A toothed piston is pushed sideways by its pinion. Rings near its two ends guide it, so that steel never rubs the aluminium cylinder.

- Groove: 22 mm root diameter, 3 mm wide, in a piston of 24.4 mm diameter.
- Cylinder: 25 H7, hard anodised, lightly greased.
- The ring must go over the 24.4 mm piston by hand and stay in its groove.
- Side load on one ring: about 190 N while running at 1.0 MPa, and about 1 kN for an instant in a hard stop.
- Sliding speed up to 94 mm/s over about 19 mm; 5 to 60 °C.
- It does not have to seal.
- 24,000 a year.

Acetal slides well on an anodised bore and is springy enough to snap on. At 24,000 a year, injection moulding makes the ring in one shot, split included.

The outside diameter is 24.8 mm. It stands 0.2 mm proud of the piston all round and leaves 0.1 mm to the bore, so the ring touches first. The bore matches the 22 mm groove root, giving a 1.4 mm wall backed by steel.

A 2.8 mm width drops freely into the 3 mm groove. Over 24.8 × 2.8 = 69 mm², the running load gives 2.7 MPa and the hard stop about 15 MPa, both modest for acetal. The 1.5 mm split lets the ring open over the piston. It also lets air through, which is harmless because separate seals hold the pressure.

The model, in FreeCAD:

```python
"""Wear ring. Split, to spring into its groove; it carries the side force of the teeth."""

import FreeCAD as App
import Part
from FreeCAD import Vector

BORE_D = 25  # H7 over the coat
WEAR_GROOVE_D = 22
WEAR_D, WEAR_W, WEAR_SPLIT = BORE_D - 0.2, 2.8, 1.5

ring = Part.makeCylinder(WEAR_D / 2, WEAR_W)
ring = ring.cut(Part.makeCylinder(WEAR_GROOVE_D / 2, WEAR_W))
ring = ring.cut(Part.makeBox(WEAR_SPLIT, WEAR_D, WEAR_W, Vector(-WEAR_SPLIT / 2, 0, 0)))

result = ring.removeSplitter()
Part.show(result)
```
